- Job: carry the flux of a 1000 VA toroidal mains transformer.
- Duty: 350 turns at 230 V, 50 Hz, continuously; 253 V at worst, when it must stay clear of saturation (about 2 T).
- Neighbour: an insulating housing in two halves. Measured from the ring's axis, its walls come as close as radius 51.0 mm inside and 90.0 mm outside. The halves rest on the core's end faces.
- Windings and wraps add 17 mm to the core's height; the finished ring must stay under 75 mm.
- The transformer may weigh 9.5 kg, of which everything but the core takes 2.2 kg.
- Surroundings: dry, about 105 °C.
- Quantity: 5,000 a year.

The flux at 253 V sizes the section. Grain-oriented strip wound into a ring suits it, because the flux then follows the rolling direction all the way round and crosses no gap. The strip is 0.3 mm thick, to limit eddy currents.

The housing allows a ring of 179 x 103 mm with 0.5 mm of play at each wall, which gives a build of 38 mm. With 96% of the section steel, a 50 mm strip gives 1,824 mm². Then 253 / (4.44 x 50 x 350 x 0.001824) = 1.79 T. A 45 mm strip would reach 1.98 T, too close to saturation; 60 mm would make the ring 77 mm tall. The core weighs 6.2 kg, inside its 7.3 kg share.

The strip is wound on a mandrel, its first and last laps are spot welded, and the ring is annealed to undo the strain of winding. It needs no holes or other features.

CAD program (FreeCAD, mm):

```python
"""Core."""

import FreeCAD as App
import Part
from FreeCAD import Vector

core_od = 179
core_id = 103
core_h = 50

base = Vector(0, 0, -core_h / 2)
core = Part.makeCylinder(core_od / 2, core_h, base)
core = core.cut(Part.makeCylinder(core_id / 2, core_h, base))

result = core
Part.show(result)
```
